This part closes the electronics tub of a robotic mower and carries the owner's controls. 60,000 a year; IP45.

Positions from the drive axle's middle, x to the tail, z from the ground:
- Tub rim at z 157.8, x -149 to 249, up to y ±117, with 13 screw bosses for 4.2 mm screws and a 4 mm foam cord inside them, to be held at 2.8 mm.
- The floating outer shell lies above, its deck from z 179 to 182.5, with an opening from x -88 to 105, y ±47. The shell must stop after 5 mm of travel, with up to 85 N behind it.
- Height spindle, 8 mm, at x 66, in a plain bush of 10 mm outside diameter. Its knob, 38 mm across, turns 300° in seven settings and needs end stops and a 5 mm ball plunger 17 mm ahead of the spindle.
- Display, 34 x 58 mm, at x 20; keypad, 58 x 62 mm, at x -32, with a flat tail.
- Panel board: holes at x -58 and -6, y ±28, face at z 185.

A foam cord seals only if the flange stays flat between screws, so I choose PA6-GF30, which creeps less than PP-GF30, and mould the lid 3 mm thick. Thirteen ears take the screws.

The middle rises in two steps. A low dome ends at z 172, 7 mm under the shell's deck. From it a console goes up through the deck's opening to z 200, where the owner can reach it. The console fills the opening less 5 mm all round, so its wall is also the stop for the shell, and no separate buffer is needed.

The display looks through a 27 x 51 mm opening, and the keypad's tail passes a 2 mm slot. Both openings lie under pieces that are stuck on from outside. The spindle's bush sits in a boss with room below it for an O-ring.

Two small blocks beside the knob end its 300°, and seven ticks mark the settings. The ball plunger's seat is a blind hole, so it opens no path for water.

CAD program (build123d, mm):

```python
"""Upper chassis."""

import math
from functools import cache
from build123d import *

WALL = 3
DRAFT = 1
COVE = WALL / 2
ROOT = WALL / 4
CLEAR = 4.6
PILOT_S = 2.3
BOSS_S = 6.4
BUSH_SEAT = 10                           # H7, as the plain bushes ask
SIDES = (-1, 1)
CAM_X = 66
KNOB_TURN = 300
KNOB_R = 19
SPINDLE_D = 8
DETENT_R, DETENTS = 17, 7
TUB = [(-143, 44), (-50, 111), (48, 111), (243, 69)]   # outline at the rim, one side
LID_Z = 157.8
LID_TOP = 172
CONSOLE_Z = 200
CORD_OUT = 1.5
CONSOLE_X, CONSOLE_Y = (-83, 100), 42
EARS = [(-154, 0)] + [(x, s * y) for x, y in [(-135, 63), (-42, 122), (42, 122), (125, 106), (208, 88), (254, 28)] for s in SIDES]
POSTS = [(x, s * y) for x, y in [(-107, 94), (270, 52)] for s in SIDES]
SKIRT_SCREWS = [(x, s * y) for x, y in [(165, 116), (238, 99)] for s in SIDES]
PANEL_AT = (-12, 0, 185)
PANEL_HOLES = [(x, y) for x in (-46, 6) for y in (-28, 28)]
KEYPAD_SLOT_X = -56
DISPLAY_X = 20


def tan(degrees):
    return math.tan(math.radians(degrees))


def pin(d, z0, z1, at=(0, 0)):
    return Solid.make_cylinder(d / 2, abs(z1 - z0), Plane((*at, min(z0, z1))))


def cone(d, z0, z1, at=(0, 0), draft=DRAFT):
    """A round boss, d across at z0, that narrows toward z1."""
    way = Plane((*at, z0), z_dir=(0, 0, 1 if z1 > z0 else -1))
    return Solid.make_cone(d / 2, d / 2 - abs(z1 - z0) * tan(draft), abs(z1 - z0), way)


def brick(xs, ys, zs):
    return Solid.make_box(*(abs(b - a) for a, b in (xs, ys, zs)), Plane(tuple(min(v) for v in (xs, ys, zs))))


def outline(points, r=0):
    """A flat face with these corners, rounded by r."""
    face = Face(Wire.make_polygon([(x, y, 0) for x, y in points]))
    face = face if face.normal_at().Z > 0 else Face(Wire.make_polygon([(x, y, 0) for x, y in points[::-1]]))
    return face.fillet_2d(r, face.vertices()) if r else face


def oblong(xs, ys, r=0):
    return outline([(xs[0], ys[0]), (xs[1], ys[0]), (xs[1], ys[1]), (xs[0], ys[1])], r)


def grown(face, by):
    return Face(face.outer_wire().offset_2d(by)) if by else face


def prism(face, z0, z1, draft=0):
    """The face at z0, drawn to z1; with draft it narrows on the way."""
    face = face if face.normal_at().Z > 0 else -face
    rise = Vector(0, 0, abs(z1 - z0))
    solid = Solid.extrude_taper(face, rise, draft) if draft else Solid.extrude(face, rise)
    return (solid if (z1 > z0) == (solid.center().Z > 0) else solid.mirror(Plane.XY)).translate((0, 0, z0))


def rounded(solid, end, r):
    """The solid with the rim of its lower (0) or upper (-1) end rounded."""
    return solid.fillet(r, solid.faces().sort_by(Axis.Z)[end].edges())


def console_plan(gap=0.0):
    """The console in plan: round in front."""
    (x0, x1), y = CONSOLE_X, CONSOLE_Y
    face = oblong((x0 - gap, x1 + gap), (-y - gap, y + gap))
    face = face.fillet_2d(y - 4 + gap, face.vertices().sort_by(Axis.X)[:2])
    return face.fillet_2d(12 + gap, face.vertices().sort_by(Axis.X)[-2:])


def tub_plan(out=0.0):
    return grown(outline(TUB + [(x, -y) for x, y in TUB[::-1]], 14), out)


def ear_tabs(z0, z1):
    inner = lambda x, y: min((e.closest_points(Vertex(x, y, 0))[0] for e in tub_plan(1).edges()), key=lambda p: (p - Vector(x, y)).length)
    return [prism(stadium(at, inner(*at), 12 if at in EARS else 22), z0, z1) for at in EARS + POSTS[:2] + SKIRT_SCREWS]


def stadium(a, b, width):
    """A lug, round about a and square at b."""
    a, b = Vector(*a), Vector(*b)
    way = (a - b).normalized() * width / 2
    side = way.cross(Vector(0, 0, 1))
    return Face(Wire([Edge.make_three_point_arc(a + side, a + way, a - side), *Wire.make_polygon([a - side, b - side, b + side, a + side], close=False).edges()]))


def lid_room(wall):
    """The raised middle of the lid with its console, or the room under it."""
    dome = rounded(prism(tub_plan(-3 - wall), LID_Z - 0.5 * bool(wall) + 2 * (not wall), LID_TOP - wall, 10), -1, COVE + WALL - wall)
    console = rounded(prism(console_plan(0.4 - wall), LID_TOP - wall - 3, CONSOLE_Z - wall, 2), -1, COVE + WALL - wall)
    room = dome.fuse(console)
    return room.fillet(COVE + wall, new_edges(dome, console, combined=room))


@cache
def make_upper_chassis():
    under = CONSOLE_Z - WALL
    with BuildPart() as lid:
        add([prism(tub_plan(CORD_OUT + 4.5), LID_Z, LID_Z + WALL)] + ear_tabs(LID_Z, LID_Z + WALL)[:len(EARS)])
        add(lid_room(0))
        fillet(lid.edges(Select.NEW), COVE)
        add(lid_room(WALL), mode=Mode.SUBTRACT)
        add([pin(CLEAR, 150, 165, at) for at in EARS], mode=Mode.SUBTRACT)
        # display window, slot for the keypad's tail, bosses of the panel board
        add([prism(oblong((DISPLAY_X - 13.5, DISPLAY_X + 13.5), (-25.5, 25.5), 2), 195, 205), brick((KEYPAD_SLOT_X - 1, KEYPAD_SLOT_X + 1), (-7, 7), (195, 205))], mode=Mode.SUBTRACT)
        seats = [(PANEL_AT[0] + x, y) for x, y in PANEL_HOLES]
        add([cone(BOSS_S + 0.3, under + 1, PANEL_AT[2], at) for at in seats])
        fillet(lid.edges(Select.NEW), ROOT)
        add([pin(PILOT_S, 180, under + 1, at) for at in seats], mode=Mode.SUBTRACT)
        # spindle seat, seat of the detent, the knob's stop, and the ticks of its scale
        add([cone(16, under + 1, under - 4.5, (CAM_X, 0)), cone(10, under + 1, CONSOLE_Z - 13, (CAM_X - DETENT_R, 0))])
        fillet(lid.edges(Select.NEW), ROOT)
        add([pin(BUSH_SEAT, CONSOLE_Z - 6, 205, (CAM_X, 0)), pin(SPINDLE_D + 0.5, 180, 205, (CAM_X, 0)), pin(4.95, CONSOLE_Z - 10.5, 205, (CAM_X - DETENT_R, 0))], mode=Mode.SUBTRACT)
        with Locations((CAM_X, 0)):
            add([brick((KNOB_R + 0.8, KNOB_R + 4), sorted((0, s * 2.4)), (CONSOLE_Z - 1, CONSOLE_Z + 3)).translate((0, s * 1.5, 0)).rotate(Axis.Z, 180 + a) for s, a in ((-1, 0), (1, KNOB_TURN))])
            add([brick((KNOB_R + 5, KNOB_R + 8), (-0.6, 0.6), (CONSOLE_Z - 0.4, CONSOLE_Z + 1)).rotate(Axis.Z, 180 + k * KNOB_TURN / (DETENTS - 1)) for k in range(DETENTS)], mode=Mode.SUBTRACT)
    return lid.part


result = make_upper_chassis()
```
